This washer passes a clamping force of 2,400 kN into the bearing sleeve of a large screw drive. Twelve M20 bolts press on its rear face, on a 168 mm circle. Each pushes with 200 kN through a flat tip 18.8 mm across, and turns while it does so.

The front face rests on the sleeve's end, which is flat from 129.6 to 197 mm diameter. Two M12 holes, 13 mm wide at the mouth, open in it on a 166 mm circle. The screw's M125 x 4 thread passes through the middle. Around the washer there is free room to 235 mm diameter, where a bearing's rollers begin. The nut that carries the bolts can be placed to suit your thickness, up to 20 mm.

It runs in grease inside a closed housing. Quantity: two a year.

The bolt tips set the material. Each presses with 200 kN on 278 mm², which is 720 MPa, and turns under that load. Mild steel would be dented and torn, so the washer is 42CrMo4, hardened to 48 HRC.

On the sleeve's side the same force spreads over about 17,000 mm², or 141 MPa. That is the washer's purpose: the sleeve itself can stay unhardened.

The outside is 199 mm, which covers the sleeve's flat end. The 125.5 mm bore slides over the thread with 0.5 mm on the diameter. The tips touch between 149 and 187 mm diameter, well inside both edges. I choose 15 mm of thickness.

It is turned, with 1 mm chamfers, then hardened. Both faces are ground last, to remove distortion and make them parallel, so the twelve bolts load the sleeve evenly.

The model, in CadQuery:

```python
"""Thrust washer."""

import cadquery as cq

THRUST = (200, 400, 122)  # the bearing on the sleeve: bore, outside diameter, height
TAIL_THREAD = 125
WASHER_T = 15

washer = (
    cq.Workplane("XY")
    .circle((THRUST[0] - 1) / 2)
    .circle((TAIL_THREAD + 0.5) / 2)
    .extrude(WASHER_T)
    .edges("%CIRCLE")
    .chamfer(1)
)

result = washer
```
